This plate is the rear one of two that carry the wheels of a 1000 kg pipe rotator. 300 are needed a year.
- Datum: deck surface at the middle of the stand.
- Wheel pins, 25 mm, at (±136, 238.6) or (±182.5, 166.4). Each presses with up to 3.5 kN, outward and down, or 7.6 kN while creeping work tilts its wheel. Such work also pushes this plate lengthways with up to 2.6 kN at the height of the upper pins.
- Deck: 8 mm thick, with slots 40.25 × 10.25 at x ±150.
- A drive roller, 140 mm across with its axis 100 above the deck, is pushed in through this plate from behind.
- A tie bar to the front plate ends in a 14 mm spigot at (0, 194).
- Stiffening flats, 6 thick and 233 high, are welded at the outer ends, x 214 to 220.
- The work must pass over it: a 25 mm pipe's underside is at 246 in the middle, and a 400 mm pipe's at 235 when the wheels are in the outer holes.
- Pins go in from the front, by hand.

The job is a flat plate with accurately placed holes, so I cut it by laser from 10 mm S235. A pin presses on its hole with at most 7600/(25 × 9.5) = 32 MPa, which is little. The lengthways push decides the thickness: 2.6 kN × 239 mm over the 4900 mm³ of the foot is 127 MPa.

The arch is 146 mm wide and its round top is centred on the roller's axis, so the 140 mm roller passes with 3 mm to spare at the sides and top. That puts its crown 173 above the deck.

The top edge dips to 227 in the middle, 8 below the lowest pipe. It rises to 264 on both sides, which leaves 13 mm of plate above the upper pin holes.

Two tabs, 40 wide and 6 deep, set the plate in the deck. The tie bar's hole is 14.25 mm. The pin holes are reamed after welding, in line with the front plate's, and have a 0.5 mm lead-in on the front face to catch the pin.

The part in FreeCAD (millimetres):

```python
"""Rear upright, drawn lying flat: y is the height above the deck, and the top face stands to the front."""

import math
import FreeCAD as App
import Part
from FreeCAD import Vector

CORNER_R = 2
UPRIGHT_W, SHOULDER_H, PEAK_H, SADDLE_H = 440, 233, 264, 227
PEAK_INNER, PEAK_OUTER = 126, 182
UPRIGHT_T = 10
ARCH_W = 146
LABEL_LEVEL = 194
TAB_X, TAB_W, TAB_H, TAB_PLAY = 150, 40, 6, 0.25  # two tabs set each upright in slots of the base
BAR_SPIGOT_D = 14
ROLLER_H, ROLLER_D, WHEEL_D, AXLE_X = 100, 140, 250, 136
SQUEEZE = 0.8  # of each tyre by the roller, for about 2.5 kN; it is set between 0.7 and 0.9 by raising the roller
WIDE_ANGLE = 20
ORBIT = (ROLLER_D + WHEEL_D) / 2 - SQUEEZE
AXLE_RISE = math.sqrt(ORBIT ** 2 - AXLE_X ** 2)
WIDE_X, WIDE_RISE = (ORBIT * f(math.radians(WIDE_ANGLE)) for f in (math.cos, math.sin))
PIN_HOLES = [(side * x, ROLLER_H + rise) for x, rise in ((AXLE_X, AXLE_RISE), (WIDE_X, WIDE_RISE)) for side in (-1, 1)]
REAR_ARCH_H = ROLLER_H + ARCH_W / 2  # lets the roller in from behind
LEAD_IN = 0.5
PIN_HOLE = 25


def circles(part, diameter):
    return [e for e in part.Edges if isinstance(e.Curve, Part.Circle) and abs(2 * e.Curve.Radius - diameter) < 0.001]


def upright_outline(arch_height):
    # one side, from the foot of the arch's curve round the tab to the saddle
    side = [(ARCH_W / 2, arch_height - ARCH_W / 2), (ARCH_W / 2, 0),
            (TAB_X - TAB_W / 2, 0), (TAB_X - TAB_W / 2, -TAB_H),
            (TAB_X + TAB_W / 2, -TAB_H), (TAB_X + TAB_W / 2, 0),
            (UPRIGHT_W / 2, 0), (UPRIGHT_W / 2, SHOULDER_H), (PEAK_OUTER, PEAK_H), (PEAK_INNER, PEAK_H)]
    right = [Vector(x, y, 0) for x, y in side]
    left = [Vector(-x, y, 0) for x, y in reversed(side)]
    saddle = Part.Arc(right[-1], Vector(0, SADDLE_H, 0), left[0]).toShape()
    arch = Part.Arc(left[-1], Vector(0, arch_height, 0), right[0]).toShape()
    return Part.Face(Part.Wire(Part.makePolygon(right).Edges + [saddle] + Part.makePolygon(left).Edges + [arch]))


plate = upright_outline(REAR_ARCH_H).extrude(Vector(0, 0, UPRIGHT_T))

# upright edges at the peaks and at the tips of the tabs
corners = [e for e in plate.Edges
           if abs(e.CenterOfMass.z - UPRIGHT_T / 2) < 0.01
           and (e.CenterOfMass.y > PEAK_H - 0.01 or e.CenterOfMass.y < -TAB_H + 0.01)]
plate = plate.makeFillet(CORNER_R, corners)

holes = [Part.makeCylinder((BAR_SPIGOT_D + TAB_PLAY) / 2, UPRIGHT_T + 2, Vector(0, LABEL_LEVEL, -1))]
holes += [Part.makeCylinder(PIN_HOLE / 2, UPRIGHT_T + 2, Vector(x, y, -1)) for x, y in PIN_HOLES]
plate = plate.cut(holes)
plate = plate.makeChamfer(LEAD_IN, [e for e in circles(plate, PIN_HOLE) if e.CenterOfMass.z > UPRIGHT_T - 0.01])

result = plate
Part.show(result)
```
